- Left side of a roller conveyor's last section, and the trough for its drive chains. Datum: the floor, the front end and the outer face. The section is 1,667 long.
- Seven fixed axles, held by M10 bolts at 210 high, the first at 70, pitch 238.1. Each brings 1 kN.
- Cross members carry it from below at 100 high, at 546 and 1,499 along.
- Chains run 23 and 48 inside the outer face; the rollers begin at 65.
- A gearmotor's plate is clamped outside by M8 bolts, 45 along and 54 up and down from the shaft, which is at 1,598.5 along and 175 high. The motor slides 6 each way. Its inner screw heads reach 40.6 from the shaft, along as well as up and down.
- A guard (M4, 260 high), an inner wall (M4, 124 high) and places for cable saddles (M5, 210 high) each have screws at 190, 700 and 1,200 along. A sensor's M12 rod (240 along, 230 high) and the joint to the section before (M8, 25 along, 145 and 185 high) are fixed to it too.
- Six a year.

One folded sheet can be beam and chain trough at once. I cut it by laser from 4 mm S235 and bend it twice: an outer wall from 100 to 277 high, a floor 68 wide, and a lip 35 high. The floor passes under both chains, and the lip stays below the rollers and takes the inner wall's screws.

As a beam it is lightly loaded. About 4.2 N/mm over the 952 mm between cross members gives 476 N m, or 16 MPa in this section. The two axles ahead of the first cross member would bring 714 N m there, or 24 MPa, if the joint gave no support.

The motor's window is 96 x 84. Its screw heads reach 40.6 mm from the shaft and slide 6, which makes 46.6 of the 48 available. The clamping holes lie outside it, in full sheet, and 20 mm of wall remain to the frame's end.

All holes are cut in the flat. Those for guard, wall and saddles are tapped. Joint holes are at the front end only, as no section follows. It is painted after welding.

The part in OpenSCAD (millimetres):

```openscad
// Drive frame.

$fn = 96;
eps = 0.01;

CLEAR = [[4, 4.5], [5, 5.5], [6, 6.6], [8, 9], [10, 11], [12, 13.5], [14, 16], [16, 18]];  // ISO 273 medium; M14 and M16 are 0.5 wider
BEND_R = 5;  // inside radius
CHAIN_PITCH = 15.875;
ROLLER_Z = 210;
ROLLER_PITCH = 15 * CHAIN_PITCH;
MODULE_ROLLERS = 7;
FIRST_ROLLER = 70;
MODULE_L = MODULE_ROLLERS * ROLLER_PITCH;
AXLE_YS = [for (k = [0 : MODULE_ROLLERS - 1]) FIRST_ROLLER + k * ROLLER_PITCH];
FRAME_T = 4;
FRAME_BOTTOM = 100;
CASE_W = 68;
CASE_LIP = 35;
CASE_TOP = 277;
GUARD_SCREW_Z = 260;
WALL_SCREW_Z = 124;
GUARD_SCREW_YS = [190, 700, 1200];
SPLICE_Y = 25;
SPLICE_ZS = [145, 185];
PINION_Z = 175;
PINION_SPAN = 105.7;
PINION_Y = AXLE_YS[MODULE_ROLLERS - 1] + sqrt(pow(PINION_SPAN, 2) - pow(ROLLER_Z - PINION_Z, 2));
MOTOR_BOLT_Y = 45;
MOTOR_BOLT_Z = 54;
// in the frame, for its shaft and its screws' heads
MOTOR_WINDOW_W = 96;
MOTOR_WINDOW_H = 84;
MOTOR_WINDOW_R = 8;
SENSOR_ROD_D = 12;
SENSOR_Y = 240;
SENSOR_Z = 230;
SADDLE_SCREW = 20;
FRAME_LANE_Z = 230;

// A hole through the upright wall whose low side is at x.
module hole(d, y, z, x = 0) {
    translate([x - eps, y, z])
        rotate([0, 90, 0])
            cylinder(d = d, h = FRAME_T + 2 * eps);
}

// The case's full-height section, drawn in by inset, with its bottom corners rounded.
module trough(inset, r) {
    hull() {
        for (x = [inset + r, CASE_W - inset - r])
            translate([x, FRAME_BOTTOM + inset + r])
                circle(r);
        translate([inset, CASE_TOP - 1])
            square([CASE_W - 2 * inset, 1 + inset]);
    }
}

// The section of the folded sheet: a tall wall, the bottom and a low lip.
module folded() {
    difference() {
        trough(0, BEND_R + FRAME_T);
        trough(FRAME_T, BEND_R);
        translate([CASE_W / 2, FRAME_BOTTOM + CASE_LIP])
            square([CASE_W, CASE_TOP]);
    }
}

module motor_window() {
    translate([-eps, PINION_Y, PINION_Z])
        rotate([90, 0, 90])
            linear_extrude(FRAME_T + 2 * eps)
                offset(r = MOTOR_WINDOW_R)
                    square([MOTOR_WINDOW_W - 2 * MOTOR_WINDOW_R,
                            MOTOR_WINDOW_H - 2 * MOTOR_WINDOW_R], center = true);
}

difference() {
    translate([0, MODULE_L, 0])
        rotate([90, 0, 0])
            linear_extrude(MODULE_L)
                folded();

    for (y = AXLE_YS)
        hole(lookup(10, CLEAR), y, ROLLER_Z);

    for (y = GUARD_SCREW_YS) {
        hole(4, y, GUARD_SCREW_Z);
        hole(4, y, WALL_SCREW_Z, x = CASE_W - FRAME_T);
        hole(5, y, FRAME_LANE_Z - SADDLE_SCREW);
    }

    hole(lookup(SENSOR_ROD_D, CLEAR), SENSOR_Y, SENSOR_Z);

    for (z = SPLICE_ZS)
        hole(lookup(8, CLEAR), SPLICE_Y, z);

    motor_window();
    for (y = [-MOTOR_BOLT_Y, MOTOR_BOLT_Y], z = [-MOTOR_BOLT_Z, MOTOR_BOLT_Z])
        hole(lookup(8, CLEAR), PINION_Y + y, PINION_Z + z);
}
```
